A grinder's guard has a sheet roof with an opening through which a smooth sheet canopy rises and falls with the machine's head. Design the wall that hangs from the roof round that opening, so that no fingertip gets in beside the canopy at any height; 40 are needed a year.

Seen from above, with y = 0 at the column's front, the canopy's outside runs through (±440, −25), (±416, −136), (±345, −280) and (±150, −388) mm, with 4 mm corner radii. It is open to the rear, where a moving shield has its front at y −25. The roof's opening is 4 mm wider than the canopy all round, with 8 mm corner radii. Below the roof, the guard's sides end in upright hems of 2 mm sheet, whose outside runs from (±455, −47) to (±445, −27), 2 mm short of the shield. In its normal position the canopy's top edge is 33 mm below the roof's underside, and its wall is 210 mm high. From there it moves 120 mm down and 230 mm up. Grit flies inside.

The canopy has to run in this wall like a piston, so the gap must stay the same round the whole outline. I fold one strip of 2 mm DC01 with six bends, parallel to the canopy and 4 mm outside it. The bends have an inside radius of 8 mm, which is the canopy's 4 mm plus the gap, so the corners are no wider than the sides.

Height follows from the lowest position. The canopy's top edge is then 33 + 120 = 153 mm below the roof. The collar hangs down 163 mm, so 10 mm of overlap remain. With the head up, the canopy's own wall fills the roof's opening and the collar is not needed.

The two ends stop at y −33, 8 mm short of the moving shield. The hems of the guard's sides stand across these slots, about 1 mm from the collar's ends, and keep fingertips out there. Laser cutting and a press brake suit 40 a year; the collar is welded to the roof and painted with it.

The part in build123d (millimetres):

```python
"""Roof collar, drawn where it hangs: x and y as in the brief, z = 0 on the floor, 1498 mm below the roof's underside."""

from itertools import pairwise
from typing import NamedTuple
from build123d import *

X = Vector(1, 0, 0)
Y = Vector(0, 1, 0)
Z = Vector(0, 0, 1)
HERE = Location()
COL_X = 440
SHEET = 2
WHEEL_T = 90
WHEEL_Y = 175
BACKING_T = 30
NOSE_T = 25
WORK_Z = 990
SPRING_L = 80
SLIDE_L = 420
CAP_T = 16
SPIGOT = 8
FEED_X = 318
FEED_Y = 200
SHELF_T = 25
NOSE_BEARING = (80, 140, 26)


class Thread(NamedTuple):
    d: float
    span: tuple
    pitch: float


class Head(NamedTuple):
    name: str
    frame: Location
    reach: float  # from the wheel's face to the slide
    advance: float
    retreat: float
    shelf: float

    @property
    def nose(self):
        return WHEEL_T + BACKING_T - self.reach

    @property
    def quill(self):
        return self.nose + NOSE_T + 2 + CAP_T

    @property
    def seat(self):
        return self.quill + SPIGOT

    @property
    def shoulder(self):
        return self.seat + 2 * NOSE_BEARING[2]

    @property
    def thread(self):
        return Thread(NOSE_BEARING[0], (self.shoulder + 3, self.shoulder + 21), 2)

    @property
    def way(self):
        return -self.advance - 5, SLIDE_L + self.retreat + 25

    @property
    def feed(self):
        return self.frame * Pos(FEED_X, FEED_Y, self.shelf + SHELF_T)


UPPER_REACH = 610
UPPER = Head("upper", Pos(0, WHEEL_Y, WORK_Z + SPRING_L + UPPER_REACH), UPPER_REACH, 120, 230, 400)
SHIELD_Y = (-25, -13)
SLEEVE_PAD_ZS = (1340, 1450)
SLEEVE_PAD_H = 30
GUARD_Z = 1498
HEM_Y = SHIELD_Y[0] - 2
CANOPY, CANOPY_GAP, CANOPY_Z = ((COL_X, SHIELD_Y[0]), (416, -136), (345, -280), (150, -388)), 4, SLEEVE_PAD_ZS[1] + SLEEVE_PAD_H / 2
COLLAR_Z = CANOPY_Z - UPPER.advance - 10


def outline(*corners):
    """A polygon; a third number rounds that corner."""
    with BuildSketch() as sketch:
        Polygon(*[c[:2] for c in corners], align=None)
        for c in corners:
            if len(c) > 2:
                fillet(sketch.vertices().sort_by_distance((c[0], c[1], 0))[0], c[2])
    return sketch.sketch


def folded(points, t, r=None):
    """The section of a bent sheet: the metal lies left of the line through the points, r is the inside radius."""
    r, line = r or t, [Vector(p) for p in points]
    ways = [(b - a).normalized() for a, b in zip(line, line[1:])]
    near, far = [], []
    for p, before, after in zip(line, [ways[0], *ways], [*ways, ways[-1]]):
        q, turn = p + Z.cross(before + after) * (t / (1 + before.dot(after))), before.cross(after).Z
        radii = ((), ()) if abs(turn) < 1e-9 else ((r + t,), (r,)) if turn > 0 else ((r,), (r + t,))
        near.append((p.X, p.Y, *radii[0]))
        far.append((q.X, q.Y, *radii[1]))
    return outline(*near, *reversed(far))


def prism(sketch, axis, span, mode=Mode.ADD, frame=HERE):
    """Extrudes a sketch in (y, z), (x, z) or (x, y) along the third axis, over the span."""
    plane, way = {"x": (Plane.YZ, X), "y": (Plane.XZ, Y), "z": (Plane.XY, Z)}[axis]
    start = frame * Pos(way * min(span)) * plane.location
    extrude(sketch.moved(start), amount=max(span) - min(span), dir=(frame * Pos(way)).position - frame.position, mode=mode)


def canopy_line(gap, back=0):
    """The canopy's plan, wider by gap all round, from its left end at y = back to its right."""
    line = [Vector(-x, y) for x, y in CANOPY] + [Vector(p) for p in reversed(CANOPY)]
    ways = [(b - a).normalized() for a, b in pairwise(line)]
    corners = [p - Z.cross(a + b) * (gap / (1 + a.dot(b))) for p, (a, b) in zip(line[1:], pairwise(ways))]
    first, last = (corners[k] + ways[k] * ((back - corners[k].Y) / ways[k].Y) for k in (0, -1))
    return [(p.X, p.Y) for p in (first, *corners, last)]


with BuildPart() as part:
    prism(folded(canopy_line(CANOPY_GAP + SHEET, HEM_Y - 6), SHEET, 2 * SHEET + CANOPY_GAP), "z", (COLLAR_Z, GUARD_Z))

result = part.part
```
